The rotor of a 3,000 rpm servo motor is balanced by drilling metal away near both ends, and each end needs a ring to drill into. It sits on a 30.04 mm steel shaft seat against the 86 mm magnet core, must keep its grip up to 120 °C, must not short-circuit the magnets, which lie between 54.5 and 60.5 mm diameter, and has to stay inside 60 mm to clear the stator; the front ring has 6 mm between the core and a 33 mm shaft collar. Two rings a motor make 6,000 a year.

Steel would be easier to keep tight on a steel shaft, but it would carry flux from pole to pole across the magnets' ends. I use aluminium 6061-T6, which is non-magnetic and drills cleanly.

Aluminium grows more than the shaft, so the press fit must start tight. The bore is 29.95 mm, for 0.09 mm of grip. Over 100 K it loses about 30 × 11.7e-6 × 100 = 0.035 mm, so 0.055 mm is left at 120 °C.

The outside is 58 mm. Inside its chamfer the flat face overlaps the magnets by 1.25 mm, so the ring also stops them endwise, and it stays 1 mm inside the limit on each side. It leaves a face 13 mm wide for balancing holes, out where each gram removed counts most. The ring is 6 mm thick and fills the space up to the collar. It is a plain turned part, chamfered 0.5 mm at all edges to start the press fit.

The part in build123d (millimetres):

```python
"""Balance ring."""

from build123d import *

LEAD_IN = 0.5
CORE_BORE, CORE_GRIP = 30, 0.04
BALANCE_D, BALANCE_T, BALANCE_GRIP = 58, 6, 0.09  # 0.055 of the grip is left at 120 C
BALANCE_BORE = CORE_BORE + CORE_GRIP - BALANCE_GRIP


def outline(points, plane=Plane.XY):
    """A polygon; a third number rounds that corner."""
    with BuildSketch(plane) as sketch:
        Polygon(*[p[:2] for p in points], align=None)
        for x, y, radius in (p for p in points if len(p) > 2):
            fillet(sketch.vertices().sort_by_distance((x, y, 0))[0], radius)
    return sketch.sketch


def half_section(*points):
    """Radius and z, to be revolved about z."""
    return outline(points, Plane.XZ)


bore = BALANCE_BORE
outside = BALANCE_D
length = BALANCE_T
edge = LEAD_IN

a, b = bore / 2, outside / 2
with BuildPart() as part:
    revolve(half_section((a + edge, 0), (b - edge, 0), (b, edge), (b, length - edge), (b - edge, length), (a + edge, length), (a, length - edge), (a, edge)), Axis.Z)

result = part.part
```
